Design the body of a double-acting rack-and-pinion air actuator, 3,000 a year, for 8 bar in wet pump rooms. The datum is the centre of its mounting face, with x along the pistons and z up. Two pistons made for a 63 mm bore run on an axis at z 43; end caps meet the body at x ±60, each with four M6 screws on 53 x 62 mm, and seal round an air passage at y -34, z 31. The pinion has a 29.8 mm journal at the foot, a stop cam of 14.8 mm radius at z 68.5 to 75.5, a flanged bearing (17.94 mm, flange 26 mm) seated at z 77.5, and a 13.9 mm shaft leaving the top at z 88. Two M6 stop screws, entering along y from the minus side at x ±9.5, z 72, take 6,300 N each. Standard faces: four M6 on a 50 mm circle below, M5 on 80 x 30 mm above, and at y -47 M5 on 24 x 32 mm round two ports at x ±12, z 28.

Nearly everything outside can follow one section along x, so this is a 6063-T6 extrusion, sawn, milled to 120 mm, then bored and drilled. The side pad and the top rib simply run the full length. The side walls are 4.5 mm at the bore; 8 bar gives 0.8 x 63 / 9 = 5.6 MPa there, so pressure doesn't set the thickness.

A 30 mm hole from below, up to z 77.5, lets the pinion enter with its cam already on. It narrows to 18 mm for the bearing's collar and then to 14.2 mm. The stop screws get about 15 mm of full thread before the bore cuts into their holes, with a small pocket outside for a seal.

The passage to the outer chambers is a 4.5 mm hole along the wall behind the pad, 2.3 mm from the bore. One port drills into it and the other into the middle chamber. The bore's mouths have 30° lead-ins for the piston seals, and hard anodising resists their wear.

The part in CadQuery (millimetres):

```python
"""Housing."""

import cadquery as cq
from math import radians, sqrt, tan

X, Y, Z = cq.Vector(1, 0, 0), cq.Vector(0, 1, 0), cq.Vector(0, 0, 1)
TAP_DRILL = {5: 4.2, 6: 5, 13.16: 11.8}
PITCH = {5: 0.8, 6: 1}
G14 = 13.16
LEAD = tan(radians(30))  # slope of the lead-ins that rubber slides over


def turn(rows, at, along):
    """Revolves an outline of (diameter, length) rows."""
    body = (
        cq.Workplane("XZ")
        .polyline([(d / 2, z) for d, z in rows])
        .close()
        .revolve(360, (0, 0, 0), (0, 1, 0))
    )
    return body.val().moved(cq.Plane(origin=at, normal=along).location)


def bore(at, along, d, depth, size=0, length=0, point=140):
    """A hole drilled d x depth, then tapped or reamed to size x length."""
    mouth = [(size, -0.5), (size, length), (d, length)] if size else [(d, -0.5)]
    tip = depth + d / 2 / tan(radians(point / 2))
    return turn([(0, -0.5), *mouth, (d, depth), (0, tip)], at, along)


def tapped(at, along, size, length):
    return bore(at, along, TAP_DRILL[size], length + round(1.5 * PITCH[size] + 0.5), size, length)


def lead_in(at, along, d, length):
    return turn(
        [(0, 0), (d + 2 * length * LEAD, 0), (d - 2 * 0.2 * LEAD, length + 0.2), (0, length + 0.2)],
        at,
        along,
    )


def corners(a, b):
    return [(i * a / 2, j * b / 2) for i in (-1, 1) for j in (-1, 1)]


F05 = corners(*[50 / sqrt(2)] * 2)  # ISO 5211 F05: four M6 on a 50 circle
BORE_D, BORE_Z, HALF = 63, 43, 60
SIDE, SHOULDER, TOP, RIB, FOOT = 36, 82, 88, 22, 32
PAD_Y, PAD_Z = -47, (6, 50)
CAP_SCREWS = [(y, BORE_Z + z) for y, z in corners(53, 62)]
CHANNEL, CHANNEL_D = (-34, 31), 4.5  # air to the outer chambers
TOP_SCREWS = corners(80, 30)  # VDI/VDE 3845
PORT_X, PORT_Z, PORT_DEPTH = 12, 28, 9  # NAMUR: ports 24 apart, screw rows 32 apart
SIDE_SCREWS = [(x, PORT_Z + z) for x, z in corners(2 * PORT_X, 32)]
STOP_X = 9.5
STOP_Z = 72
STOP_FACE = 8.5
STOP_SEAL = (8, 1.2)  # a pocket smaller than its ring, so that the nut forces the rubber into the thread
STOP_WASHER = 1.5
LOWER_D = 30
UPPER_D = 14
SLEEVE_D = 18
SLEEVE_TOP = 82
CAM_WELL_TOP = 77.5
HOUSING_HOLES = [
    *[tapped((s * HALF, y, z), X * -s, 6, 11) for s in (-1, 1) for y, z in CAP_SCREWS],
    *[tapped((x, y, 0), Z, 6, 10.5) for x, y in F05],
    *[tapped((x, y, TOP), Z * -1, 5, 8) for x, y in TOP_SCREWS],
    *[tapped((x, PAD_Y, z), Y, 5, 9.5) for x, z in SIDE_SCREWS],
    *[bore((s * PORT_X, PAD_Y, PORT_Z), Y, TAP_DRILL[G14], PORT_DEPTH, G14, 6.5, 180) for s in (-1, 1)],
    bore((-PORT_X, PAD_Y, PORT_Z - 3.6), Y, 4.5, 25),  # port to the centre chamber
    bore((PORT_X, PAD_Y, CHANNEL[1]), Y, 5, CHANNEL[0] - PAD_Y),  # port to the air channel
    *[tapped((s * STOP_X, -SIDE, STOP_Z), Y, 6, SIDE - STOP_FACE + 2) for s in (-1, 1)],
    *[
        bore((s * STOP_X, -SIDE, STOP_Z), Y, d, depth, point=180)
        for s in (-1, 1)
        for d, depth in ((11.2, STOP_WASHER), (STOP_SEAL[0], STOP_WASHER + STOP_SEAL[1]))
    ],
    bore((0, 0, SLEEVE_TOP), Z, UPPER_D, TOP - SLEEVE_TOP + 2, UPPER_D + 0.2, TOP - SLEEVE_TOP + 1),
]
HOUSING_LEADS = [
    *[lead_in((s * HALF, 0, BORE_Z), X * -s, BORE_D, 1.3) for s in (-1, 1)],
    lead_in((0, 0, 0), Z, LOWER_D, 1),
]
UPPER_SEAL_LEAD = lead_in((0, 0, SLEEVE_TOP), Z, UPPER_D + 0.2, 1.1)


def actuator_outline():
    """The section of the housing, in (y, z)."""
    back = [(FOOT, 0), (FOOT, PAD_Z[0] - 1), (SIDE, PAD_Z[0] + 1), (SIDE, SHOULDER - 0.5)]
    top = [(RIB, SHOULDER), (RIB, TOP), (-RIB, TOP), (-RIB, SHOULDER)]
    front = [
        (-SIDE, SHOULDER - 0.5),
        (-SIDE, PAD_Z[1] + 1.5),
        (PAD_Y, PAD_Z[1]),
        (PAD_Y, PAD_Z[0]),
        (-FOOT, PAD_Z[0] - 1),
        (-FOOT, 0),
    ]
    return cq.Sketch().polygon([*back, *top, *front, back[0]]).vertices().fillet(2).reset()


part = (
    cq.Workplane("YZ")
    .placeSketch(actuator_outline())
    .extrude(HALF, both=True)
    .cut(cq.Workplane("YZ").center(0, BORE_Z).circle(BORE_D / 2).extrude(HALF, both=True))
    .cut(cq.Workplane("YZ").center(*CHANNEL).circle(CHANNEL_D / 2).extrude(HALF, both=True))
    .cut(cq.Workplane("XY").circle(LOWER_D / 2).extrude(CAM_WELL_TOP))
    .cut(cq.Workplane("XY").circle(SLEEVE_D / 2).extrude(SLEEVE_TOP))
)
for tool in [*HOUSING_HOLES, *HOUSING_LEADS, UPPER_SEAL_LEAD]:
    part = part.cut(cq.Workplane(obj=tool))

result = part
```
